A swivelling wheel housing on a robot vacuum is open at the bottom, and this piece closes it, keeps hair out of the gears and holds the axle up. The housing's lower face lies at the axle's centre, 12 mm above the floor; keep at least 3 mm of ground clearance.

That face is 19.6 mm wide across the wheels, with ends rounded to 16 mm radius. Its cavity is 16.1 mm wide with 14.25 mm end radii. Bosses with pilots for 2.2 mm screws stand 12.8 mm ahead of and behind the centre. The side walls hold the upper halves of the axle's 3.2 mm bores. The axle is 3 mm steel. It carries a mitre gear of 6.15 mm radius that reaches 7.8 mm to one side, and wheel hubs that begin 10 mm out. If the wheels jam, the gears push the axle down with up to 7 N and fore-and-aft with up to 27 N. We build 100,000 a year.

The gear hangs 6.15 mm below the joint, so a flat plate won't do. The cover is a 1.5 mm plate to the housing's outline, with a half drum below it that follows the gear at 0.4 mm. The drum's wall is 1.5 mm, so its lowest point is 8.05 mm under the axle and almost 4 mm above the floor.

The drum's end walls hold the lower halves of the 3.2 mm axle bores. They take the 7 N when the gears push down, and two screws pass it to the housing. The 27 N falls on the joint line, where housing and cover share it. Acetal runs on the steel axle without bushes.

Four small tabs, 1.5 mm high, enter the cavity with 0.25 mm of play at the sides. They guide the cover into place until the screws are in. The screws then centre it from side to side and line up the halves of the bores fore and aft, within the 0.15 mm that their 2.5 mm holes allow. The drum's ends have draft and nothing is undercut, so the mould needs no slides.

The model, in CadQuery:

```python
"""Cover of the wheel housing. y is forward and z is up; the origin lies on the floor under the housing's centre, 12 below the axle."""

import math
import cadquery as cq

WALL = 1.8  # shells
THIN = 1.5  # inner mouldings
DRAFT = 1
PLAY = 0.2  # of the axle in its bores, on the diameter
SMALL_CLEAR = 2.5
WHEEL_D = 24
AXLE_Z = WHEEL_D / 2
SHAFT_D = 3
CARRIER_R = 16
CARRIER_W = 19.6
CARRIER_SCREW_Y = 12.8
MITRE_R = 6.15


def lean(height, draft=DRAFT):
    return height * math.tan(math.radians(draft))


CARRIER_SCREWS = [(0, -CARRIER_SCREW_Y), (0, CARRIER_SCREW_Y)]


def barrel(r, half):
    """The lower half of a drum round the axle, with drafted ends."""
    profile = (
        cq.Sketch()
        .polygon([(-half, 0), (lean(r) - half, r), (half - lean(r), r), (half, 0), (-half, 0)])
        .vertices(">Y")
        .fillet(r - MITRE_R)
    )
    return (
        cq.Workplane("XY", origin=(0, 0, AXLE_Z))
        .placeSketch(profile)
        .revolve(180, (0, 0, 0), (-1, 0, 0))
    )


plate = (
    cq.Workplane("XY", origin=(0, 0, AXLE_Z - THIN))
    .circle(CARRIER_R)
    .extrude(THIN)
    .intersect(cq.Workplane("XY").box(CARRIER_W, 3 * CARRIER_R, 3 * AXLE_Z))
)

# guide it into the housing
guides = (
    cq.Workplane("XY", origin=(0, 0, AXLE_Z))
    .rarray(2 * 6.3, 2 * 10.4, 2, 2)
    .rect(3, 1.6)
    .extrude(THIN)
    .edges("|Z")
    .fillet(0.4)
)

axle = (
    cq.Workplane("YZ", origin=(0, 0, AXLE_Z))
    .circle((SHAFT_D + PLAY) / 2)
    .extrude(CARRIER_W, both=True)
)

screws = (
    cq.Workplane("XY", origin=(0, 0, AXLE_Z - THIN))
    .pushPoints(CARRIER_SCREWS)
    .circle(SMALL_CLEAR / 2)
    .extrude(THIN)
)

cover = (
    plate
    .union(barrel(MITRE_R + 0.4 + THIN, CARRIER_W / 2 - 0.1))
    .cut(barrel(MITRE_R + 0.4, CARRIER_W / 2 - WALL + 0.1))
    .union(guides)
    .cut(axle)
    .cut(screws)
)

result = cover
```
